- Holds a centrifuge's lid shut; one finger pressing down at the front frees it, under 15 N.
- Datum, mm: pivot axis, a fixed 3 mm pin along x; +y toward the rotor, z up.
- Lid's loop, shut: bar from z=9 to 12 and y=−0.35 to 2, under an eye 7 wide. It comes straight down and must snap in without a hand on the latch. Sprung pins near the hinge push the lid up, which leaves about 1.4 N at the loop.
- Case: window 20.8 wide; front wall behind the finger piece. Swing 15°, ending on the case both ways.
- Return spring: 5 outside, seated at y=3.3, z=−8.5; 3.7 N at 5.9 long, 9 N pressed.
- Lock bolt: 1 thick, at z=−10.9, slides in behind the latch's lower end near x=6 to 10, along a line turned 14° from x. It must hold against 40 N on the finger piece.
- 3,000 a year, wiped with alcohol.

The latch is a rocker: finger lip in front, tooth above the pivot, tail below. Acetal slides dry on the pin and the lid's loop, and it moulds in one piece with two side pins for the pivot holes.

The tooth reaches y=2.4, right across the bar, and its underside lies 0.4 above it. At 15° the tip has swung to y=−0.9 and clears the bar by 0.5. A 45° ramp on top lets the falling bar push the tooth aside. At 4.4 wide it has 1.3 a side in the eye.

The lip reaches 11.5 forward, so the spring's 9 N at 8.5 below the pivot asks about 7 N of the finger, before friction.

Pressing sends the tail backward, into the bolt. A pad on the tail is turned 14° to meet the bolt squarely, and two cheeks 2.2 thick brace the tail against the 40 N. The hollow between them keeps the moulding free of lumps.

The part in CadQuery (millimetres):

```python
"""Latch. Built about its pivot."""

import math
import cadquery as cq

RIM = 193
DRAFT = 0.6
PIVOT_Z = 177
PIVOT_HOLE = 3.15
LATCH_W = 20
LATCH_LIP = (-11.5, 2.5)
TAIL_FRONT, TAIL_BACK, TAIL_END, TAIL_PAD, LATCH_SPRING_Z = -4.8, -2.6, -14, 0.9, -8.5
LOOP_BAR = 189
TOOTH_W, TOOTH_TIP, TOOTH_RAMP, TOOTH_PLAY = 4.4, 2.4, 2.8, 0.4
LOCK_TURN = 14


def tan(degrees):
    return math.tan(math.radians(degrees))


def latch_pocket():
    """The hollow behind the latch's face, between its cheeks."""
    grow = 2 * 15 * tan(DRAFT)
    between_cheeks = (
        cq.Workplane("XZ", origin=(0, 5, 0))
        .rect(LATCH_W - 2 * 2.2 + grow, 40 + grow)
        .extrude(15, taper=DRAFT)
    )
    return (
        cq.Workplane("YZ", origin=(-LATCH_W, 0, 0))
        .polyline([(4, TAIL_END), (4, 14.2), (-1.5, 14.1), (-6.7, 6.7), (-9.5, 5.5), (-9.5, 4.6), (TAIL_BACK, 4.5), (TAIL_BACK, TAIL_END)])
        .close()
        .extrude(2 * LATCH_W)
        .intersect(between_cheeks)
    )


(lip_y, lip_z), top, under = LATCH_LIP, RIM - PIVOT_Z, LOOP_BAR + TOOTH_PLAY - PIVOT_Z
near = cq.selectors.NearestToPointSelector

latch = (
    cq.Workplane("YZ", origin=(-LATCH_W, 0, 0))
    .circle(PIVOT_HOLE / 2)
    .polyline([(-0.8, top), (TAIL_BACK, top), (-8, 8.3), (lip_y, 7.3), (lip_y, lip_z + 0.05), (TAIL_FRONT, lip_z - 0.05), (TAIL_FRONT, TAIL_END), (TAIL_BACK, TAIL_END),
               (TAIL_BACK, -10), (0.5, -3.1), (3, -3), (3, 4), (-0.8, under + 1)])  # its cheeks brace the tail
    .close()
    .extrude(2 * LATCH_W)
    .edges(near((0, lip_y, 7.3)) + near((0, -8, 8.3)) + near((0, 3, -3)))
    .fillet(2)
)

# draft both ways from the tail's back
drafted = (
    cq.Workplane("XY", origin=(0, 0, -20))
    .polyline([(s * (LATCH_W / 2 - abs(d) * tan(DRAFT)), TAIL_BACK + s * d) for s in (1, -1) for d in (-12, 0, 12)])
    .close()
    .extrude(40)
)
# round corners
rounded = (
    cq.Workplane("XY")
    .box(LATCH_W + 0.2, 40, 40)
    .edges("|Y")
    .fillet(1.3)
    .translate((0, 0, top + 0.1 - 20))
)
latch = (
    latch.intersect(drafted)
    .intersect(rounded)
    .edges(near((-LATCH_W / 2, lip_y + 3, lip_z)) + near((LATCH_W / 2, lip_y + 3, lip_z)))
    .fillet(1)
    .cut(latch_pocket())
)

# tooth, with its lead-in on top
tooth = (
    cq.Workplane("YZ", origin=(-TOOTH_W / 2, 0, 0))
    .polyline([(-3.5, under - 0.05), (TOOTH_TIP, under), (TOOTH_TIP, under + 0.5), (TOOTH_TIP - TOOTH_RAMP, top - 0.3), (-2, top - 0.3)])
    .close()
    .extrude(TOOTH_W)
)
# peg for the spring
peg = cq.Workplane("XZ", origin=(0, TAIL_BACK, LATCH_SPRING_Z)).circle(1.8).extrude(-1.6)
# pad that meets the bolt squarely
pad = (
    cq.Workplane("XY", origin=(LATCH_W / 2 - 0.1, TAIL_BACK, TAIL_END))
    .polyline([(0, 0), (0, TAIL_PAD), (-TAIL_PAD / tan(LOCK_TURN), 0)])
    .close()
    .extrude(LATCH_SPRING_Z - TAIL_END)
)
# rests on the housing's wall
rest = cq.Workplane("XY", origin=(0, TAIL_FRONT, TAIL_END + 1)).box(5, 1.7, 2)
latch = latch.union(tooth).union(peg).union(pad).union(rest)

face = latch.faces(near((0, -5.3, 12.1))).val()
arrow = (
    cq.Workplane(cq.Plane(face.Center(), (1, 0, 0), face.normalAt()))
    .transformed(offset=(0, 2, 0), rotate=(0, 0, -90))
    .polygon(3, 2 * 3.2)
    .extrude(-0.25)
)

result = latch.cut(arrow)
```
